We need the floor of a drone's battery pack, 50,000 a year. It closes the shell for good, carries three lithium cells of 40 x 90 mm (162 g together) and holds the 200 g pack on the aircraft. Datum: the deck's top on the centreline, y rearward from the front edge of the shell's rebate.

The shell's rebate is 43.4 mm wide, 108.2 long and 1.3 deep; outside x = ±9.9 its rear edge slants forward, by 2.6 at the sides. The lid is welded to the ledge at its bottom, which is 0.5 wide all round. The deck is 1.5 thick. It has four slots 5.4 wide, centred at x = ±12, which start at y = 31.6 and 71.6 and are 13.6 long. The pack is lowered, slides 9.5 forward and must then be held down. A circuit board lies 7 below the deck's top. A sprung bolt of 8 x 5.4, at y = 103.2, rises 1.3 above the deck and must lock the slide. Nothing may poke through to the cells, and the plastic must not feed a fire. Allow for a 10 g jolt.

The cells need a closed, flame-retardant floor that can be joined to the shell for good. PC-ABS V0 moulds well and welds to a shell of the same plastic.

The plate is 1.3 mm thick and 43.2 x 108 mm, which leaves it 0.1 mm of play all round in the rebate. At the rebate's full 43.4 x 108.2 mm it would have no play to enter by. A pointed ridge 0.3 mm wide and 0.25 mm high runs along its upper edge, as an energy director; a flat edge would have nothing to start the weld. The ridge melts against the shell's 0.5 mm ledge, of which the plate covers 0.4 mm. Its section is 0.04 mm2, and the gap beside the plate, 0.13 mm2, has room for what is squeezed out. Four hooks hang from the plate, each 5 mm wide with a 4 mm stem and a toe that reaches 6 mm forward under the deck. Stem and toe are 10 mm long and pass the 13.6 mm slot. The toes run 0.25 mm below the deck, and their tips slope down by 1.4 mm to lead in. A 10 g jolt upward is 20 N, or 5 N a hook. At 2.5 mm from the stem, on a toe 2.2 mm thick, that gives about 3 MPa.

The toes' undercuts are formed by slides from the side, so no holes are needed in the floor above them. The bolt's pocket is 8.6 x 6.1 mm and 1.5 deep, more than the plate's thickness, so the floor is raised over it and stays closed.

The model, in OpenSCAD:

```openscad
// Battery lid. A closed floor under the cells, with four hooks and the pocket for the latch.
//
// The origin lies on the centreline, 40 below the deck's top and 5.6 behind the front edge of the shell's rebate.

$fn = 96;

WALL = 1.5;
DRAFT = 0.7;
DECK_Z = 40;
FLANK_X = 22.5;
TAIL_CORNERS = [[FLANK_X, 100.6], [10, 103.4]];
PACK_Z = DECK_Z;
PACK_FRONT = -6.5;
LID_T = 1.3;
LID_REBATE = 0.9;
LID_PLAY = 0.1;  // all round in the shell's rebate
// width of the ridge that melts against the shell's ledge; its flanks lean so many degrees and meet 0.25 up
WELD_RIDGE = 0.3;
WELD_LEAN = 31;
HOOKS = [[12, 26], [12, 66]];
HOOK_WIDTH = 5;
HOOK_STEM = 4;
HOOK_TOE = 6;
HOOK_T = 2.2;
// a toe's ramp draws the pack down against the latch; chamfers on hooks and slots lead it in sideways
HOOK_RAMP = [3.5, 1.4];
HOOK_CHAMFER = 0.6;
LATCH_Y = 97.6;
LATCH = [8, 5.4];

HOOK_UNDER = DECK_Z - WALL - 0.25;
sole = HOOK_UNDER - HOOK_T;
half = HOOK_WIDTH / 2;
top = PACK_Z + LID_T;
eps = 0.01;
skin = 0.001;  // thickness of the end layers that a pad is hulled from

// A whole outline, or all places, from the left half.
function both(side) = concat(side, [for (i = [len(side) - 1 : -1 : 0]) [-side[i][0], side[i][1]]]);

// A convex outline at z0, drawn up to z1; its sides lean inward on the way.
module pad(z0, z1, lean = DRAFT) {
    hull() {
        translate([0, 0, z0])
            linear_extrude(skin) children();
        translate([0, 0, z1 - skin])
            linear_extrude(skin) offset(delta = -(z1 - z0) * tan(lean)) children();
    }
}

module lid_plan() {
    offset(delta = -(LID_REBATE + LID_PLAY))
        polygon(both([
            [FLANK_X + 0.1, PACK_FRONT],
            [FLANK_X + 0.1, TAIL_CORNERS[0][1] + 0.1],
            [TAIL_CORNERS[1][0], TAIL_CORNERS[1][1] + 0.1]
        ]));
}

module plate() {
    difference() {
        union() {
            pad(PACK_Z, top, 0.55) lid_plan();
            // the weld's ridge, along the plate's upper edge; both pads reach past the height at which its flanks meet
            pad(top - eps, top + 0.3, WELD_LEAN)
                offset(delta = eps * tan(WELD_LEAN) - 0.05) lid_plan();
        }
        pad(top, top + 0.4, -WELD_LEAN)
            offset(delta = -0.05 - WELD_RIDGE) lid_plan();
    }
}

// One hook, with the front of its stem at y = 0 and its toe toward the nose.
module hook() {
    intersection() {
        rotate([90, 0, 90])
            linear_extrude(HOOK_WIDTH + 1, center = true)
                polygon([
                    [0, PACK_Z + eps],
                    // the gap between the lid and the toe
                    [0, HOOK_UNDER],
                    [HOOK_RAMP[0] - HOOK_TOE, HOOK_UNDER],
                    [-HOOK_TOE, HOOK_UNDER - HOOK_RAMP[1]],
                    [-HOOK_TOE, sole],
                    [HOOK_STEM - 0.06, sole],
                    [HOOK_STEM, PACK_Z],
                    [HOOK_STEM, PACK_Z + eps]
                ]);
        rotate([90, 0, 0])
            linear_extrude(2 * HOOK_TOE + 1, center = true)
                polygon(both([
                    [half - HOOK_CHAMFER, sole],
                    [half, sole + HOOK_CHAMFER],
                    [half, PACK_Z + 2 * eps]
                ]));
    }
}

module catch() {
    translate([-LATCH[0] / 2 - 0.3, LATCH_Y - LATCH[1] / 2 - 0.3])
        square([LATCH[0] + 0.6, LATCH[1] + 0.7]);
}

difference() {
    union() {
        plate();
        for (p = both(HOOKS))
            translate([p[0], p[1], 0]) hook();
        pad(PACK_Z + 1, PACK_Z + 2.7) offset(delta = 1.1) catch();
    }
    pad(PACK_Z - eps, PACK_Z + 1.5) catch();
}
```
